- Holds the small motor that raises and lowers a laser head.
- Datum: the carriage plate's front face and the lead screw's axis, 29 mm in front of it.
- Motor: 42 mm square, standing above with its 8 mm screw pointing down. Pilot 22 mm across and 2 mm high; M3 threads, 4.5 mm deep, on a 31 mm square.
- Carriage plate: 12 mm thick, with 5.5 mm holes 10 mm either side of the axis, 6 mm below the motor's face.
- Below: the rising lead nut comes to 24 mm under the motor's face.
- Beside: a moving barrel, 40 mm across, has its own axis 54 mm to the side of the screw's and 68 mm in front of the carriage plate.
- Thrust: 200 N along the screw, both ways.
- Fume and fine dust.
- One per machine, 150 a year.

The screw pushes with 200 N at 29 mm from the plate, a moment of 5.8 N m. A flat block of 6061, 12 mm thick, takes that at its root with 5800 / (44 x 12²/6) = 5.5 MPa, so it needs no ribs and is milled from plate.

It measures 44 x 51 mm, little more than the motor, and stays clear of the barrel. Two M5 threads in its rear edge draw it against the carriage plate. With 6 mm from screws to edge, each one holds about 480 N, which is little for M5.

A 22.1 mm bore centres the motor's pilot and lets the lead screw through. The M3 screws come from below, with their heads sunk 4 mm. That leaves 8 mm under the heads, so a 12 mm screw enters the motor by 4 mm, and nothing hangs in the nut's way.

The part in build123d (millimetres):

```python
"""Z motor bracket. For a NEMA 17 flange.

x and y are measured from the barrel's axis, with y toward the carriage plate, and z up from the floor under the machine.
The plate's front face lies at y = 68, the lead screw's axis at x = 54, y = 39, and the motor's face at z = 1074.
"""

from build123d import *

X, Y, Z = Vector(1, 0, 0), Vector(0, 1, 0), Vector(0, 0, 1)
SIDES = (-1, 1)  # left, right
CUT = Mode.SUBTRACT
PITCH = {3: 0.5, 4: 0.7, 5: 0.8, 6: 1, 8: 1.25, 16: 2, 24: 3}
CLEAR = {3: 3.4, 4: 4.5, 5: 5.5, 6: 6.6, 8: 9}
SINK = {3: 6.5, 4: 8, 5: 10, 6: 11}  # counterbores
TABLE_T = 12
FRONT_Y = (68, 80)
SCREW_AT = (54, 39)
Z_MOTOR_Z = (1062, 1074)
Z_MOTOR_PITCH = 31
Z_BRACKET_SCREWS = (-10, 10)


def at(point, up=Z, along=None):
    """The place whose z points up and whose x points along."""
    return Plane(origin=point, z_dir=up, x_dir=along).location


def around(half, middle=0):
    return middle - half, middle + half


def rods(points, way, d, length, mode=Mode.ADD):
    with Locations(*[at(p, way) for p in points]):
        Cylinder(d / 2, length, align=(Align.CENTER, Align.CENTER, Align.MIN), mode=mode)


def holes(points, way, d, depth):
    rods(points, way, d, depth, CUT)


def blind_threads(points, way, size, depth):
    """Tapped holes, drilled three pitches deeper than their thread."""
    holes(points, way, size, depth)
    holes(points, way, size - PITCH[size], depth + 3 * PITCH[size])


def sunk_holes(points, way, size, depth, sink=None):
    """Clearance holes with a counterbore for a cap screw."""
    holes(points, way, CLEAR[size], depth)
    holes(points, way, SINK[size], sink or size)


def outline(corners):
    """A closed sketch; a corner's third number is its radius."""
    turn = sum(a[0] * b[1] - b[0] * a[1] for a, b in zip(corners, [*corners[1:], corners[0]]))
    with BuildSketch() as sketch:
        Polygon(*[c[:2] for c in (corners if turn > 0 else corners[::-1])], align=None)
        for radius in {c[2] for c in corners if len(c) > 2 and c[2]}:
            fillet([sketch.vertices().sort_by_distance((*c[:2], 0))[0] for c in corners if c[2:] == (radius,)], radius)
    return sketch.sketch


def rounded(us, vs, radius=0):
    return [(us[0], vs[0], radius), (us[1], vs[0], radius), (us[1], vs[1], radius), (us[0], vs[1], radius)]


def prism(axis, span, corners, mode=Mode.ADD):
    """An outline in (y, z), (x, z) or (x, y), extruded along "x", "y" or "z" over the span."""
    plane, way = {"x": (Plane.YZ, X), "y": (Plane.XZ, Y), "z": (Plane.XY, Z)}[axis]
    extrude(outline(corners).moved(Location(way * min(span)) * plane.location), abs(span[1] - span[0]), dir=way, mode=mode)


def grid(pitch_u, pitch_v, u=0, v=0):
    return [(u + a * pitch_u / 2, v + b * pitch_v / 2) for a in SIDES for b in SIDES]


Z_BRACKET_HOLES = [(SCREW_AT[0] + x, sum(Z_MOTOR_Z) / 2) for x in Z_BRACKET_SCREWS]

with BuildPart() as bracket:
    prism("z", Z_MOTOR_Z, rounded(around(22, SCREW_AT[0]), (SCREW_AT[1] - 22, FRONT_Y[0]), 2))
    holes([(*SCREW_AT, Z_MOTOR_Z[0])], Z, 22.1, TABLE_T)
    sunk_holes([(*p, Z_MOTOR_Z[0]) for p in grid(Z_MOTOR_PITCH, Z_MOTOR_PITCH, *SCREW_AT)], Z, 3, TABLE_T, 4)
    blind_threads([(x, FRONT_Y[0], z) for x, z in Z_BRACKET_HOLES], -Y, 5, 10)

result = bracket.part
```
